- Half of the magnetic circuit of a grid-side choke in a solar inverter; two halves face each other.
- Distances count from the choke's middle. Each half meets two stacks of powder blocks and spacers, 16 × 45 mm in section, at 13.6 mm; the stacks' axes are 36 mm apart.
- Its legs enter sleeves with a bore of 17 × 46 mm. The windings' end plates reach out to 37 mm, and the legs pass through openings of 16.3 × 45.3 mm in them.
- Beside the core the pot's end wall lies at 59.4 mm or more, and 2 mm of potting must remain before it.
- A steel strap, 12.7 × 0.3 mm, is drawn tight round both halves.
- The choke has 44 turns and 6.4 mm of gap in all. It carries 72.5 A at 50 Hz with ripple from 16 kHz switching; a trip acts at 135 A.
- It is potted in silicone and warms up in service.
- Yearly need: 24,000, as each inverter takes six.

At the trip current the gaps alone give a flux density of µ0 × 44 × 135 A / 6.4 mm = 1.17 T. Flux also spreads round them, and the choke's 290 µH puts it at up to 290 µH × 135 A / (44 × 16 × 45 mm²) = 1.24 T. Ribbon fills only about 83% of a wound core's section, so the iron itself sees up to 1.5 T. Amorphous iron saturates at 1.56 T, a little lower when warm, so no sure margin is left at the trip. The inductance must be measured at 135 A on a warm choke. If it sags there, spacers of 0.9 mm in place of 0.8 mm take about a tenth off the flux, and as much off the inductance; the yoke then lies 0.2 mm further out, which the potting allows. The thin ribbon keeps eddy losses low under ripple from 16 kHz switching.

The ribbon, 45 mm wide, is wound 16 mm thick into a closed ring and cut across both long legs. One ring gives two halves, and the flux follows the ribbon round the yoke. The cut faces are ground, since any unevenness there would add to the gap.

The legs have the blocks' section, 16 × 45 mm, which leaves 0.15 mm on each side in the end plates' openings. That is too little, as wound cores commonly vary by about 0.5 mm in build and width. The openings must grow to 17 × 46 mm, like the sleeves' bore; the sleeves still keep the legs off the windings. The window between them is 20 mm wide, which sets the axes 36 mm apart. It is 27 mm deep, so the yoke begins at 40.6 mm, 3.6 mm beyond the end plate. The yoke ends at 56.6 mm and leaves at least 2.5 mm of potting outside the strap.

Winding 16 mm of ribbon over a 2 mm inside corner gives 18 mm outside, an easy bend for the strap.

The model, in FreeCAD:

```python
"""Output C-core. Its cut faces lie on x = 0, which is 13.6 mm from the choke's middle, and its yoke lies toward +x."""

import FreeCAD as App
import Part
from FreeCAD import Vector

# 290 uH at 16 kHz
build = 16
strip = 45
stub = 27
wound = 8  # a winding's build
CORE_R = 2
SLEEVE_PLAY = 0.5
SLEEVE_T = 1
COIL_GAP = 1


def rounded_block(l, w, h, r):
    """A block from x = 0 to l, with its two upright edges at the far end rounded."""
    box = Part.makeBox(l, w, h, Vector(0, -w / 2, -h / 2))
    corners = [e for e in box.Edges
               if e.CenterOfMass.x > l - 0.01 and abs(e.CenterOfMass.y) > w / 2 - 0.01]
    return box.makeFillet(r, corners)


# The foil is wound over the sleeve
coil_width = build + 2 * (SLEEVE_PLAY + SLEEVE_T + wound)
leg_y = (coil_width + COIL_GAP) / 2

outside = rounded_block(stub + build, 2 * leg_y + build, strip, CORE_R + build)
window = rounded_block(stub, 2 * leg_y - build, strip, CORE_R)
core = outside.cut(window)

result = core
Part.show(result)
```
